Four thin metal lens plates stand in a row in a vacuum, each at its own voltage of up to 200 V. Two earthed M2.5 screws run through the whole stack. We need the piece that sets the distance between one plate and the next, and keeps each plate off the screw.

Take the face of the plate below as zero. The next plate, or the screw's head, must sit 4 mm above it. Each plate is 1.5 mm thick with a 4.2 mm hole round the screw; the base under the stack has a recess 4.1 mm wide and 1.5 mm deep instead. The ear round each hole is 7.6 mm wide. Gas must escape freely between the plates. Two screws with five levels make ten pieces an instrument, or 4,000 a year.

The piece has to insulate, centre and space at once, so I make it a small stepped bush. PTFE insulates well and suits a vacuum. It creeps under load, so the screws must be tightened lightly.

The body is 6 mm across, inside the 7.6 mm ear, and 4 mm long to set the gap. Below it a 4 mm spigot enters the plate's 4.2 mm hole or the base's 4.1 mm recess. The spigot is 1.4 mm long, 0.1 mm short of the plate's thickness, so the shoulder always seats first.

A 2.6 mm bore passes the M2.5 screw and leaves 0.7 mm of PTFE between screw and plate. The spigot's end has a 0.2 mm chamfer to find the hole. Every diameter shares one axis, so the part is turned from bar.

The part in build123d (millimetres):

```python
"""Lens spacer. Its spigot centres it in the plate before it, and keeps that off the screw."""

from build123d import *

LENS_GAP = 4
LENS_SPIGOT = (4, 1.4)
SPACER_D, SPACER_BORE = 6, 2.6
ADD = Mode.ADD


def outline(corners):
    """A polygon; a third number rounds that corner."""
    with BuildSketch(mode=Mode.PRIVATE) as sketch:
        Polygon(*[c[:2] for c in corners], align=None)
        for u, v, r in (c for c in corners if len(c) > 2):
            fillet(sketch.vertices().sort_by_distance((u, v, 0))[0], r)
    return sketch.sketch


def spun(profile):
    return Solid.revolve((Plane.XZ * outline(profile)).face(), 360, Axis.Z)


def turned(profile, places=(Location(),), mode=ADD):
    """A half section of (r, z) corners, revolved about the z of each place."""
    solid = spun(profile)
    add([place * solid for place in places], mode=mode)


r, depth = LENS_SPIGOT[0] / 2, LENS_SPIGOT[1]
with BuildPart() as spacer:
    turned([(SPACER_BORE / 2, -depth), (r - 0.2, -depth), (r, 0.2 - depth), (r, 0), (SPACER_D / 2, 0), (SPACER_D / 2, LENS_GAP), (SPACER_BORE / 2, LENS_GAP)])

result = spacer.part
```
